Please design the foot that bolts the front of a robot cell's base to the floor. Three are needed per cell, 360 a year, all alike.

Datum: floor level at the front face of the base.

- Two feet join the ends of beams 100 mm wide, which reach from 8 to 208 mm above the floor. Their bolts stand 1,700 mm apart.
- The third joins the middle of a cross beam whose underside is 58 mm above the floor. The beam's corners have a radius of 10 mm, so its flat face starts at 68 mm. This foot takes side forces only.
- One M20 floor anchor per foot. The drill needs the hole's centre at least 60 mm in front of the beam.
- Free room: 150 mm forward, 120 mm high.

When the arm stops hard it rocks the cell sideways with 8,650 N·m. Each outer foot then sees about 5.1 kN upward, or 11 kN downward with the cell's weight. Floors are wet with coolant.

One flat plate would have to carry the anchor's pull as a cantilever 6 mm thick, so the foot becomes a channel whose two cheeks do the bending. It is laser cut from 6 mm S235 and bent twice, with no tooling of its own.

The channel is 100 mm wide, like the beam, and 110 mm long. The cheeks are 85 mm high at the beam, which also gives the middle foot 85 − 68 = 17 mm of each cheek to weld on the cross beam's flat face. They slope down to 26 mm at the tip and leave the spanner room.

The 22 mm hole lies 70 mm out. A pull of 5.1 kN there gives 357 N·m at the beam. The floor plate lies lower than the beam, so only the upper 77 mm of each cheek is welded: 357,000 / (2 × 6 × 77² / 6) = 30 MPa. The floor plate between the cheeks works harder. The cheeks are free at the top and cannot clamp its edges, so it counts as only resting on them: 5,100 × 88 / 4 over the 88 mm of plate left beside the hole gives about 212 MPa. S235 yields at 235 MPa, so the plate holds, but with only a tenth in hand.

The foot is welded on and painted with the base.

CAD program (build123d, mm):

```python
"""Anchor foot."""

import math
from collections import namedtuple
from build123d import *

ADD, CUT = Mode.ADD, Mode.SUBTRACT
X, Y, Z = Vector(1, 0, 0), Vector(0, 1, 0), Vector(0, 0, 1)
CLEAR = {3: 3.4, 4: 4.5, 5: 5.5, 6: 6.6, 8: 9, 10: 11, 12: 13.5, 16: 17.5, 20: 22}  # ISO 273, medium


def on_x(x, way=1):
    """The plane across X at x, with u = y and v = z; way is the side that it looks to."""
    return Side(Plane((x, 0, 0), Y, X), way)


def on_y(y, way=-1):
    """The plane across Y at y, with u = x and v = z."""
    return Side(Plane((0, y, 0), X, -Y), -way)


def on_z(z, way=1):
    """The plane across Z at z, with u = x and v = y."""
    return Side(Plane((0, 0, z), X, Z), way)


class Side(namedtuple("Side", "plane way")):
    """A face of a piece: a plane to draw on, and the side of it that lies in the open."""

    @property
    def out(self):
        return self.plane.z_dir * self.way

    def point(self, u=0, v=0, lift=0):
        return self.plane.from_local_coords((u, v, lift * self.way))

    def at(self, u=0, v=0, lift=0):
        return Plane(self.point(u, v, lift), self.plane.x_dir, self.out)

    def place(self, u=0, v=0, lift=0):
        return self.at(u, v, lift).location

    def moved(self, lift):
        return Side(Plane(self.point(lift=lift), self.plane.x_dir, self.plane.z_dir), self.way)


def corners(points, closed=True):
    """A polygon (u, v) or (u, v, radius) as a list of (start, middle, end) for each corner; a sharp one has the three alike."""
    out = []
    for k, point in enumerate(points):
        here, r = Vector(*point[:2]), point[2] if len(point) > 2 else 0
        if not r or not closed and k in (0, len(points) - 1):
            out.append((here, here, here))
            continue
        back, on = ((Vector(*points[j % len(points)][:2]) - here).normalized() for j in (k - 1, k + 1))
        half = math.radians(back.get_angle(on)) / 2
        out.append((here + back * (r / math.tan(half)), here + (back + on).normalized() * (r / math.sin(half) - r), here + on * (r / math.tan(half))))
    return out


def outline(points):
    """A face inside a polygon whose corners may be rounded."""
    turns, edges = corners(points), []
    for (a, m, b), (c, _, _) in zip(turns, turns[1:] + turns[:1]):
        if (a - b).length > 1e-6:
            edges.append(Edge.make_three_point_arc(a, m, b))
        if (b - c).length > 1e-6:
            edges.append(Edge.make_line(b, c))
    return Face(Wire(edges))


def drawn(shape):
    return outline(shape) if isinstance(shape, list) else shape


def prism(side, shape, length, mode=ADD):
    """Extrudes a sketch from a side: outward if length is positive."""
    extrude(side.plane * drawn(shape), abs(length), dir=side.out * math.copysign(1, length), mode=mode)


def pegs(side, points, d, length, mode=ADD, taper=0):
    """Round bosses or holes on a side, from it outward if length is positive."""
    top = d / 2 - abs(length) * math.tan(math.radians(taper))
    places = [Plane(side.point(*p), z_dir=side.out * math.copysign(1, length)) for p in points]
    add([Solid.make_cone(d / 2, top, abs(length), p) if taper else Solid.make_cylinder(d / 2, abs(length), p) for p in places], mode=mode)


def strip(points, t, r=None):
    """The section of a bent sheet. The points follow one face and the metal lies to their left; a third number is a corner's inside radius."""
    r, line = r or t, [Vector(*p[:2]) for p in points]
    ways = [(b - a).normalized() for a, b in zip(line, line[1:])]
    lefts = [Vector(-w.Y, w.X) for w in ways]
    near, far = [(line[0].X, line[0].Y)], [tuple(line[0] + lefts[0] * t)[:2]]
    for k in range(1, len(line) - 1):
        inside, to_left = points[k][2] if len(points[k]) > 2 else r, ways[k - 1].cross(ways[k]).Z > 0
        shifted = line[k] + (lefts[k - 1] + lefts[k]) * (t / (1 + lefts[k - 1].dot(lefts[k])))
        near.append((line[k].X, line[k].Y, inside + t * to_left))
        far.append((shifted.X, shifted.Y, inside + t * (not to_left)))
    return outline([*near, (line[-1].X, line[-1].Y), tuple(line[-1] + lefts[-1] * t)[:2], *far[::-1]])


BEAM_WIDE = 100

with BuildPart() as part:
    prism(on_y(0), strip([(0, 85), (0, 0), (BEAM_WIDE, 0), (BEAM_WIDE, 85)], 6), 110)
    prism(on_x(0), [(0, 85), (-110, 26), (-110, 85)], BEAM_WIDE, CUT)
    pegs(on_z(0), [(BEAM_WIDE / 2, -70)], CLEAR[20], 6, CUT)

result = part.part
```
